Cover the back of a small round encoder board, so that a loop of cable behind it cannot rub on the board. Heights are from the board's upper face, positions from its centre.

The board is 42 mm across, with four screw holes on a 36 mm circle, at 0, 90, 180 and 270 degrees. It lies in a case whose rim, 42.7 mm inside, stands 1.4 above it. Four 2.2 x 13 tapping screws hold everything and need 5 mm of thread in the case, below the 1.6 mm board.

A connector 17 wide and 4.7 high lies from 11.5 to 7 below the centre. Its plug, 17.8 wide, goes in from above after your part is on. A row of programming pads lies 11.5 above the centre, and a probe must reach it then too.

Stay under 12 high. The air may reach 100 C. The yearly quantity is 20,000.

The cap is a shallow lid that clamps the board as well as covering it. PBT-GF30 stays stiff enough at 100 C under the screws, and the whole shape draws from a simple two-part mould.

It is 42 mm across, so it drops inside the case's rim, and 6 high with 1.5 mm walls. Four columns, 5 mm across, stand on the board round the screws. They carry the clamping force straight through, and the thin top isn't bent. With this height the 13 mm screws still reach 5.4 into the case.

One window, 21 x 8, lies over the connector and leaves 1.6 mm at each end of the plug. The other, 19 x 4, lies over the programming pads. Both have rounded corners. Between the first window and the nearest screw's column about 1.4 mm of the top remains, so neither opening cuts into a column.

The model, in CadQuery:

```python
"""Encoder cap."""

from math import radians, tan
import cadquery as cq

BOARD_D = 42
BOARD_CIRCLE = 36
BOARD_HOLE = 2.4
POST_D = 5
CAP_H, CAP_WALL, WINDOW = 6, 1.5, (21, 8)
PROBE_WINDOW, PROBE_Y = (19, 4), 11.5  # over the pads through which the zero is set
HEADER_Y = -10


def lean(height, angle):
    return height * tan(radians(angle))


r, under, slope = BOARD_D / 2, CAP_H - CAP_WALL, lean(CAP_H, 1)
cap = (
    cq.Workplane("XZ")
    .polyline([(r - CAP_WALL, 0), (r, 0), (r - slope, CAP_H), (0, CAP_H), (0, under), (r - CAP_WALL - slope, under)])
    .close()
    .revolve(360, (0, 0, 0), (0, 1, 0))
    .edges(cq.selectors.RadiusNthSelector(0))
    .fillet(0.5)
    .edges(">Z")
    .fillet(0.8)
)

# posts, joined to the wall and wider towards the top
post = cq.Workplane("XY")
for z, grow in ((0, 0), (under, lean(under, 1))):
    x, half = BOARD_CIRCLE / 2, POST_D / 2 + grow
    post = (
        post.workplane(offset=z)
        .moveTo(x + 2 + grow, -half)
        .lineTo(x + 2 + grow, half)
        .lineTo(x, half)
        .threePointArc((x - half, 0), (x, -half))
        .close()
    )
post = post.loft(ruled=True)
for angle in (0, 90, 180, 270):
    cap = cap.union(post.rotate((0, 0, 0), (0, 0, 1), angle))

cap = (
    cap.faces(">Z")
    .workplane(origin=(0, 0, CAP_H))
    .polarArray(BOARD_CIRCLE / 2, 0, 360, 4)
    .circle(BOARD_HOLE / 2)
    .cutBlind(-CAP_H, taper=-1)
)

for size, y in ((WINDOW, HEADER_Y), (PROBE_WINDOW, PROBE_Y)):
    window = cq.Sketch().rect(*size).vertices().fillet(1.5)
    cap = (
        cap.faces(">Z")
        .workplane(origin=(0, y, CAP_H))
        .placeSketch(window)
        .cutBlind(-CAP_WALL, taper=-2)
    )

result = cap
```
